- First gear after the reducer that turns a welding robot's tool flange.
- Datum: the reducer's output face. It has an 18 mm centring bore and six M5 threads on 32 mm, 12 mm deep.
- Drives a 48-tooth wheel at 63 mm centres, ratio 4:3, module 1.5, 20 degree pressure angle. The wheel lies 0 to 8 mm from the datum.
- That wheel is split into two halves, each about 4 mm wide. Springs press them against opposite flanks with 571 N at the pitch circle.
- Reducer output: 8.8 N m rated, 16 N m peak, both ways.
- The housing's floor under the gear lies 8.8 mm from the datum. A 47 mm recess in it, on the gear's axis, is free to 16 mm from the datum.
- Runs in soft grease; play must stay nil over years of weaving.
- Made at 400 a year.

A 4:3 ratio with 48 teeth gives 36 teeth, a 54 mm pitch circle and a 57 mm outside diameter. The gear is 8 mm wide, to cover both halves of the wheel.

At the 16 N m peak the drive pushes with 16/0.027 = 593 N, and turning one way it works against the wheel's springs. With 571 N they hold only 571 x 0.027 = 15.4 N m, so they fall 22 N short and the play opens. The wheel's designer is therefore asked for stronger springs, with 650 N at the pitch circle, 10% over the drive. This gear keeps its shape with them.

The sprung wheel sets the tooth load. Turning the other way, the drive adds its 593 N to the springs' 650 N, and one half may carry all of it on 4 mm. That is 1,243/(4 x 1.5) = 207 MPa before the tooth's form factor, or roughly 530 MPa at the root, which case-hardened teeth bear. So the gear is 16MnCr5, hobbed, case-hardened and ground; the hard flanks also resist the constant rubbing of the springs' load.

The body is a solid disc. A spigot 3 mm high, 0.04 mm under the reducer's bore, centres it, and six 5.5 mm holes take the screws. Their heads stand 5 mm out of the gear's free face, in the housing's recess. Between those holes and the tooth roots 6.4 mm of metal remains.

CAD program (CadQuery, mm):

```python
"""Twist driver gear. z = 0 is the reducer's output face and z points into the reducer, so the teeth lie from -8 to 0."""

from math import acos, cos, pi, radians, sin, tan
import cadquery as cq

LEAD_IN = 0.5
CLEAR_M5 = 5.5
PLAY = 0.04
WAVE_OUT_PCD = 32  # the reducer
WAVE_BORE = 18
TWIST_MODULE = 1.5
DRIVER_TEETH = 36
TWIST_WIDTH = 8
BACKLASH = 0.1


def involute(angle):
    return tan(angle) - angle


def half_tooth(module, teeth, radius, backlash):
    """Half the angle that a 20 degree involute tooth takes at that radius."""
    pitch_r = module * teeth / 2
    return pi / 2 / teeth - backlash / 2 / pitch_r + involute(radians(20)) - involute(acos(min(pitch_r * cos(radians(20)) / radius, 1)))


def polar(radius, angle):
    return radius * cos(angle), radius * sin(angle)


def spur(module, teeth, z0, z1):
    """A spur gear with a tooth on +x and round roots."""
    radii = [module * (teeth / 2 + k) for k in (-1, 0, 1)]

    def flank(k, way):
        return [polar(r, 2 * pi * k / teeth + way * half_tooth(module, teeth, r, BACKLASH)) for r in radii]

    outline = cq.Workplane("XY", origin=(0, 0, z0)).moveTo(*flank(0, -1)[0])
    for k in range(teeth):
        rising, falling, following = flank(k, -1), flank(k, 1)[::-1], flank(k + 1, -1)
        root = polar(module * (teeth / 2 - 1.25), 2 * pi * (k + 0.5) / teeth)
        outline = (
            outline.threePointArc(rising[1], rising[2])
            .lineTo(*falling[0])
            .threePointArc(falling[1], falling[2])
            .threePointArc(root, following[0])
        )
    return outline.close().extrude(z1 - z0)


C = LEAD_IN
tip = TWIST_MODULE * (DRIVER_TEETH / 2 + 1)
spigot_r = (WAVE_BORE - PLAY) / 2

# The blank stands C proud of the tips, so its chamfer leaves C on the teeth
blank = (
    cq.Workplane("XY", origin=(0, 0, -TWIST_WIDTH))
    .circle(tip + C)
    .extrude(TWIST_WIDTH)
    .faces("<Z")
    .chamfer(2 * C)
)

spigot = cq.Workplane("XY").circle(spigot_r).extrude(3).faces(">Z").chamfer(C)

screws = (
    cq.Workplane("XY", origin=(0, 0, -TWIST_WIDTH))
    .polarArray(WAVE_OUT_PCD / 2, 0, 360, 6)
    .circle(CLEAR_M5 / 2)
    .extrude(TWIST_WIDTH + 1)
)

result = (
    spur(TWIST_MODULE, DRIVER_TEETH, -TWIST_WIDTH, 0)
    .intersect(blank)
    .union(spigot)
    .cut(screws)
)
```
